The last gear stage of a robot joint must have no play up to a load of 41 N m. A second, sprung wheel beside the output wheel is to do this.
- Output wheel: 94 teeth, module 1.5. Its front face is the datum.
- A hub of 94.96 mm stands 11 mm forward from that face and ends at a bearing ring that turns with it.
- The common pinion reaches 8 mm past the datum.
- Six coil springs, 8 mm outside and 16 mm long as fitted, lie along a circle of 57 mm radius, half sunk in the output wheel. Each pushes with 136 N.
- For assembly, a 4 mm pin at 62 mm radius, midway between two springs, holds both wheels in line.
- Grease lubricated; teeth hobbed, not ground.
- Volume: 400 a year.

The springs give 6 × 136 N × 0.057 m = 46.5 N m with the pin in. Once it is drawn, the wheels shift by the 0.18 mm of play at the teeth, which lets each spring out by 0.15 mm. At 42.5 N/mm it loses 6 N, and 6 × 130 N × 0.057 m = 44.5 N m remain, enough for the 41 asked. What remains is a thin wheel that turns freely on the hub and can't wander along it.

I make it from hollow bar in 16MnCr5, turned, pocketed, hobbed and case hardened, with the 95 mm bore ground as its running surface. It has the same 94 teeth as its partner, 7 mm wide, which keeps them within the pinion's 8 mm. A collar of 102 mm continues to 10.9 mm from the datum. The wheel is thus held between the output wheel and the bearing ring with 0.1 mm on either side, and needs no clip.

Six pockets, 12 × 20 mm and 4 mm deep, take the other half of each spring. They are 4 mm longer than the fitted spring, so the wheels can shift against each other. About 3 mm of steel remains behind them, and the pin hole goes right through.

The model, in FreeCAD:

```python
"""J4 scissor wheel. z points forward; the datum, the output wheel's front face, lies at z = 74, and the bearing ring begins at z = 85."""

import math
import FreeCAD as App
import Part
from FreeCAD import Vector

Z = Vector(0, 0, 1)


def polar(radius, angle):
    return radius * math.cos(math.radians(angle)), radius * math.sin(math.radians(angle))


GEARBOX_FACE = 85
MODULE, TEETH = 1.5, 94
BACKLASH = 0.06  # of the module, off each tooth
J4_WHEEL_END, J4_WHEEL_HUB = 74, 95
SCISSOR_START, SCISSOR_END = 74.1, 81.1
SCISSOR_HUB_OUTSIDE, SCISSOR_HUB_END = 102, GEARBOX_FACE - 0.1
SPRING_OUTSIDE = 8
SPRING_FITTED = 16
SPRING_RADIUS, SPRING_COUNT, SPRING_POCKET = 57, 6, (12, 20)  # the pocket's width and length
SET_PIN, SET_PIN_RADIUS = 4, 62
SET_PIN_AT = polar(SET_PIN_RADIUS, 180 / SPRING_COUNT)


def spring_pockets():
    """The half pockets in the face that looks along -z."""
    (width, length), depth = SPRING_POCKET, SPRING_OUTSIDE / 2 + 0.1
    corner = Vector(SPRING_RADIUS - width / 2, SPRING_FITTED / 2 - length, (J4_WHEEL_END + SCISSOR_START) / 2)
    pocket = Part.makeBox(width, length, depth, corner)
    pocket = pocket.makeFillet(2, [e for e in pocket.Edges if e.BoundBox.ZLength > depth / 2])
    return [pocket.rotated(Vector(0, 0, 0), Z, k * 360 / SPRING_COUNT) for k in range(SPRING_COUNT)]


def flank(module, teeth, backlash):
    """Radius and half the tooth's angle at the root, and at the start, middle and tip of its involute."""
    pitch, pressure = module * teeth / 2, math.radians(20)
    base, root, tip = pitch * math.cos(pressure), pitch - 1.25 * module, pitch + module
    start = math.hypot(base, max(pitch * math.sin(pressure) - module / math.sin(pressure), 0))

    def half(r):
        roll = math.acos(base / r)
        return math.degrees((math.pi / 2 - backlash) / teeth + math.tan(pressure) - pressure - math.tan(roll) + roll)

    return [(root, half(start) + math.degrees(0.15 * module / root)), *((r, half(r)) for r in (start, (start + tip) / 2, tip))]


def toothed_disc(module, teeth, backlash, start, end):
    """Involute teeth, one of them on +x."""
    side, edges = flank(module, teeth, backlash), []
    for k in range(teeth):
        rise, fall = ([Vector(*polar(r, k * 360 / teeth + hand * a), start) for r, a in side] for hand in (-1, 1))
        following = Vector(*polar(side[0][0], (k + 1) * 360 / teeth - side[0][1]), start)
        edges += [
            Part.LineSegment(rise[0], rise[1]).toShape(),
            Part.Arc(rise[1], rise[2], rise[3]).toShape(),
            Part.LineSegment(rise[3], fall[3]).toShape(),
            Part.Arc(fall[3], fall[2], fall[1]).toShape(),
            Part.LineSegment(fall[1], fall[0]).toShape(),
            Part.LineSegment(fall[0], following).toShape(),
        ]
    return Part.Face(Part.Wire(edges)).extrude(Z * (end - start))


def circles_at(shape, z):
    """The full circles at this height."""
    return [e for e in shape.Edges if e.isClosed() and abs(e.CenterOfMass.z - z) < 1e-4]


wheel = toothed_disc(MODULE, TEETH, BACKLASH, SCISSOR_START, SCISSOR_END)
hub = Part.makeCylinder(SCISSOR_HUB_OUTSIDE / 2, SCISSOR_HUB_END - SCISSOR_END, Vector(0, 0, SCISSOR_END))
wheel = wheel.fuse(hub).removeSplitter()
wheel = wheel.cut(Part.makeCylinder(J4_WHEEL_HUB / 2, SCISSOR_HUB_END - SCISSOR_START + 2, Vector(0, 0, SCISSOR_START - 1)))
wheel = wheel.makeChamfer(0.6, circles_at(wheel, SCISSOR_START))
wheel = wheel.makeChamfer(0.5, circles_at(wheel, SCISSOR_HUB_END))

set_pin_hole = Part.makeCylinder(SET_PIN / 2, SCISSOR_END - SCISSOR_START + 2, Vector(*SET_PIN_AT, SCISSOR_START - 1))
wheel = wheel.cut(spring_pockets() + [set_pin_hole])

result = wheel
Part.show(result)
```
